Two brackets carry the rim of a plug-in electricity meter and the shaft of its bypass lever; this is the left one. Datum: meter's axis, x right, y up; heights from the rear face of the box's back.
- Box: front face of the back at 1.52, M6 threads at (−97, ±14).
- Meter rim: seats at height 123, on a band 78 to 83 from the axis.
- Shaft: 12 mm with two flats 8 apart, along x at y 0, height 52. It crosses this bracket at x −79.5 and ends in a cap 25 across on the outer side.
- Shield: plastic floor at height 98, with a 4.8 mm tapping screw at (−67.5, 0).
- Room: an insulating block ends at x −75, cable lugs start at x −117.
- Load: 150 N on the handle against a stop 22 out: 150 × 175/22 = 1190 N, half per bearing.
- The shaft must be earthed through the bracket.
- 20,000 a year.

One folded plate can do all three jobs: seat the meter, carry the shaft and hold down the shield. It is 1.52 mm galvanised steel from a progressive die, left unpainted because the shaft is earthed through it.

The upright is 39 mm wide and stands at x −79.5. At the top, two strips 9 mm high turn 28° inward. Their line stays 79.5 to 82 mm from the axis, so the straight edges follow the round rim and support it over about 79 mm of height.

The foot turns outward, because the insulating block leaves less than 4 mm on the inside. Two flanges 13 mm deep stiffen the upright; they are 42 mm apart inside and clear the 25 mm cap on the shaft.

The shield's tab is lanced from the upright itself and bent inward at height 98, which leaves a window 16.6 mm wide in the upright. The shaft runs in a plain 12.2 mm hole; whether the foot holds its 600 N is to be tested.

CAD program (build123d, mm):

```python
"""Left support. Carries the meter's rim and the shaft. Two flanges stiffen it."""

from math import radians, tan
from build123d import *

DOWN = (Align.CENTER, Align.CENTER, Align.MAX)
SIDES = (-1, 1)
T, R = 1.52, 1.5  # sheet, inside bend radius
BEND = T + R
PIVOT_Z = 84
TAIL = 32
SHAFT_D = 12
SHAFT_Z = PIVOT_Z - TAIL
SUPPORT_X, SUPPORT_W, SUPPORT_TOP = 79.5, 39, 123
WING_H, WING_L, WING_ANGLE = 9, 22, 28
FLANGE_W, FLANGE_TOPS = 13, (54, 95)  # depth, and the heights at which the lower and the upper flange end
TAB_W = 12.6
TAB_END = 60
TAB_SCREW = 67.5
SUPPORT_SCREWS, SUPPORT_FOOT = [(97, -14), (97, 14)], 25
TROUGH_Z = 98


def polar(length, angle):
    return Vector(length, 0).rotate(Axis.Z, angle)


def bent(corners, t=T, r=R):
    """Section of a strip that is bent at the corners of its middle line, to one inside radius or one for each."""
    with BuildSketch() as section:
        with BuildLine():
            FilletPolyline(*corners, radius=[each + t / 2 for each in r] if isinstance(r, list) else r + t / 2)
        trace(line_width=t)
    return section.sketch


side = -1

x, half = SUPPORT_X, SUPPORT_W / 2
corner, tab = half + (R + T / 2) * tan(radians(WING_ANGLE) / 2), TROUGH_Z + T / 2
with BuildPart() as support:
    with BuildSketch(Plane.XZ):
        add(bent([(x, SUPPORT_TOP), (x, 1.5 * T), (x + SUPPORT_FOOT, 1.5 * T)]))
    extrude(amount=half, both=True)
    with BuildSketch(Plane.XY.offset(SUPPORT_TOP)):
        tip = Vector(x, corner) + polar(WING_L, 90 + WING_ANGLE)
        add(bent([(tip.X, -tip.Y), (x, -corner), (x, corner), tip]))
    extrude(amount=-WING_H)
    for s, top in zip(SIDES, FLANGE_TOPS):
        with BuildSketch(Plane.XY.offset(top)):
            add(bent([(x, 0), (x, s * (half + R + T / 2)), (x + FLANGE_W, s * (half + R + T / 2))]))
        extrude(amount=10 - top)
    with Locations((x, 0, TROUGH_Z + BEND)):  # window from which the tab is lanced
        Box(2 * T, TAB_W + 4, x - TAB_END + 3, align=DOWN, mode=Mode.SUBTRACT)
    with BuildSketch(Plane.XZ):
        add(bent([(x, tab + 5), (x, tab), (TAB_END, tab)]))
    extrude(amount=TAB_W / 2, both=True)
    with Locations((TAB_SCREW, 0)):
        Hole(2.6)
    with Locations(SUPPORT_SCREWS):
        Hole(3.3)
    with Locations(Pos(x, 0, SHAFT_Z) * Rot(0, 90, 0)):
        Cylinder(SHAFT_D / 2 + 0.1, 2 * T, mode=Mode.SUBTRACT)

result = support.part if side > 0 else support.part.mirror(Plane.YZ)
```
